Between a mower's blade motor and its plastic blade disc sits one small part, which carries the disc and passes on the torque. Heights run upward from the shaft's lower end.

- Shaft: 8 mm, with two flats 6.5 mm apart over the last 10.1 mm. A screw in its end, with a 9 mm washer, holds the part up.
- Disc: bears at height 0. Three M4 × 10 screws on a 22 mm circle come up through its 3 mm wall. A ring on the disc, 2.5 mm high and 30.3 mm inside, should centre on this part.
- A fixed guard surrounds it from 8 to 11 mm, with a 33 mm opening.
- 2,800 rpm, 0.22 N m at most, with hard braking. If a blade is lost, 25 N pulls sideways.
- No rattle on the flats.
- Wet grass and fertiliser.
- 60,000 a year.

The part is a plain cylinder, 30 mm across and 10 mm high. The diameter centres the disc with 0.15 mm a side and clears the guard by 1.5 mm. The height uses the shaft's flats and stops just short of their end.

The flatted bore is the awkward feature. Pressing and sintering forms it at no extra cost, where a turned hub would need broaching. Stainless powder is chosen because grass juice and fertiliser would rust plain steel.

The bore is 0.04 mm over the shaft, so that it slides on. Braking would make that play rattle, so a radial M4 hole at mid-height takes a set screw that presses on one flat. It lies midway between two of the disc's screws.

Three axial M4 holes hold the disc, with 7 mm of thread engaged. At 0.22 N m each takes only 0.22 / 0.011 / 3 = 7 N sideways. A press can't form threads, so all four holes are drilled and tapped afterwards.

CAD program (OpenSCAD, mm):

```openscad
// Blade hub. Z runs upward along the shaft's axis; the shaft's lower end, height 0 in the brief, is at z = 50.

$fn = 96;

eps = 0.01;

HUB_SCREW_R = 11;
HUB_Z = [50, 60];
HUB_R = 15;
BLADE_SHAFT = [8, 6.5];
drilled = true;

// A round bar with two flats, which face +X and -X.
module flatted(d, across, z0, z1) {
    translate([0, 0, z0])
        linear_extrude(z1 - z0)
            intersection() {
                circle(d = d);
                square([across, 2 * d], center = true);
            }
}

difference() {
    translate([0, 0, HUB_Z[0]])
        cylinder(r = HUB_R, h = HUB_Z[1] - HUB_Z[0]);

    flatted(BLADE_SHAFT[0] + 0.04, BLADE_SHAFT[1] + 0.04, HUB_Z[0] - eps, HUB_Z[1] + eps);

    if (drilled) {
        for (k = [0:2])
            rotate([0, 0, 180 + 360 * k / 3])
                translate([HUB_SCREW_R, 0, HUB_Z[0] - eps])
                    cylinder(d = 4, h = HUB_Z[1] - HUB_Z[0] + 2 * eps);

        translate([0, 0, (HUB_Z[0] + HUB_Z[1]) / 2])
            rotate([0, 90, 0])
                cylinder(d = 4, h = HUB_R + eps);
    }
}
```
